- Job: keep a welding torch's cable apart from four motor leads inside a robot's rolling forearm.
- Datum: the rear end of a steel pipe on the roll axis; distances run forward in mm.
- Steel pipe: Ø42 bore, from 0 to 126. The leads, up to Ø6, run in it with their centres 17.5 from the axis.
- Two rubber grommets, from 250 to 262 and from 530 to 542, hold the tube; their middle hole is cut 0.5 under its outside.
- Torch cable: Ø22, about 1 kg/m. It slides as the wrist bends, and the forearm turns ±190° round it.
- The tube is pushed in from the rear once the forearm is joined, and must come out again for service.
- One per robot, 400 a year.

The leads leave a free circle of radius 14.5 and the cable needs radius 11. A stock tube of 28 × 24 mm fits between them, with 2 mm of play for the cable and 0.5 mm to the largest lead.

The cable slides and turns inside at every weld, so I choose acetal, which is slippery and doesn't wear the jacket. It is sawn to length, and pushes straight through the grommets. Left square and sharp, the inner edges would cut the jacket as the cable slides over them, so each end has its inner edge rounded to 1 mm and smoothed. Its outer edge is chamfered 0.5 mm, down to 27 mm, which leads it into the grommets' 27.5 mm holes.

It is 570 mm long. It starts 10 mm behind the steel pipe, so the cable never touches that pipe's edge, and ends 18 mm past the front grommet.

The rear hangs free for 260 mm behind the first grommet. Under its own weight and the cable's, about 0.012 N/mm, it sags 0.012 × 260⁴ / (8 × 2,800 × 13,900) = 0.2 mm, and its tilt in the grommets adds about as much. That is still less than the gap to the leads, so I leave out a third support.

The part in build123d (millimetres):

```python
"""Torch cable tube. x runs forward along the roll axis; the steel pipe's rear end, the brief's datum, is at x = 160."""

import math
from typing import NamedTuple
from build123d import *

AXIS = {"x": Vector(1, 0, 0), "y": Vector(0, 1, 0), "z": Vector(0, 0, 1)}
LEAD = 0.5  # lead-in chamfer


def spot(axis, level, at=(0, 0)):
    """The point at a level on an axis; at is (y, z), (x, z) or (x, y) across it."""
    u, v = at
    return Vector({"x": (level, u, v), "y": (u, level, v), "z": (u, v, level)}[axis])


class Round(NamedTuple):
    """A turned shape: from start along its axis, the steps (diameter, to) of its outside and of its bore."""

    axis: str
    start: float
    outside: tuple
    inside: tuple = ()
    lead: float = LEAD

    @property
    def end(self):
        return self.outside[-1][1]

    def line(self, bore=False):
        """(diameter, level) from start to end, with a lead-in on every edge that stands out."""
        steps, out = (self.inside, -1) if bore else (self.outside, 1)
        points, level = [], self.start
        for k, (d, to) in enumerate(steps):
            first = k == 0 or (d - steps[k - 1][0]) * out > 2 * self.lead
            last = to == self.end if k == len(steps) - 1 else (d - steps[k + 1][0]) * out > 2 * self.lead
            eased = d - 2 * self.lead * out
            points += [(eased, level), (d, level + self.lead)] if first else [(d, level)]
            points += [(d, to - self.lead), (eased, to)] if last else [(d, to)]
            level = to
        return points


TORCH_TUBE = Round("x", 150, ((28, 720),), ((24, 720),), 0)  # the torch cable slides in it, apart from the wrist motors' leads
TORCH_TUBE_ROUND = 1  # on the inner edge of each end, smoothed, so that it doesn't cut the cable's jacket


def spun(axis, points, at=(0, 0), mode=Mode.ADD):
    """A section of (diameter, level) points, revolved."""
    section = Face(Wire.make_polygon([spot(axis, level, (at[0], at[1] + d / 2)) for d, level in points]))
    return revolve(section, Axis(spot(axis, 0, at), AXIS[axis]), mode=mode)


def boss(axis, d, start, end, at=(0, 0), draft=0, mode=Mode.ADD):
    return spun(axis, [(0, start), (d, start), (d - 2 * abs(end - start) * math.tan(math.radians(draft)), end), (0, end)], at, mode)


def bore(axis, d, start, end, at=(0, 0), lead=0):
    """A round seat from its mouth at start, with a lead-in if wanted."""
    step = math.copysign(lead, end - start)
    mouth = [(d + 2 * lead, start), (d, start + step)] if lead else [(d, start)]
    return spun(axis, [(0, start), *mouth, (d, end), (0, end)], at, Mode.SUBTRACT)


def eased(rows, count):
    """Rows at even steps, on curves that pass through the given ones and never overshoot them."""
    steps = [math.hypot(b[0] - a[0], max(abs(v - u) for u, v in zip(a[1:5], b[1:5]))) for a, b in zip(rows, rows[1:])]
    rates = [[(v - u) / h for u, v in zip(a, b)] for a, b, h in zip(rows, rows[1:], steps)]
    slopes = [rates[0], *([2 * p * q / (p + q) if p * q > 0 else 0 for p, q in zip(a, b)] for a, b in zip(rates, rates[1:])), rates[-1]]
    out = []
    for i in range(count):
        s, k = i * sum(steps) / (count - 1), 0
        while k < len(steps) - 1 and s > steps[k]:
            s, k = s - steps[k], k + 1
        t, h = s / steps[k], steps[k]
        out.append([(1 + 2 * t) * (1 - t) ** 2 * a + t * (1 - t) ** 2 * h * p + t * t * (3 - 2 * t) * b + t * t * (t - 1) * h * q for a, b, p, q in zip(rows[k], rows[k + 1], slopes[k], slopes[k + 1])])
    return out


(d, end), (bore_d, _) = *TORCH_TUBE.outside, *TORCH_TUBE.inside
with BuildPart() as tube:
    boss("x", d, TORCH_TUBE.start, end)
    bore("x", bore_d, TORCH_TUBE.start, end)
    fillet([e for e in tube.edges().filter_by(GeomType.CIRCLE) if abs(2 * e.radius - bore_d) < 0.01], TORCH_TUBE_ROUND)
    chamfer([e for e in tube.edges().filter_by(GeomType.CIRCLE) if abs(2 * e.radius - d) < 0.01], LEAD)  # leads the tube into the grommets

result = tube.part
```
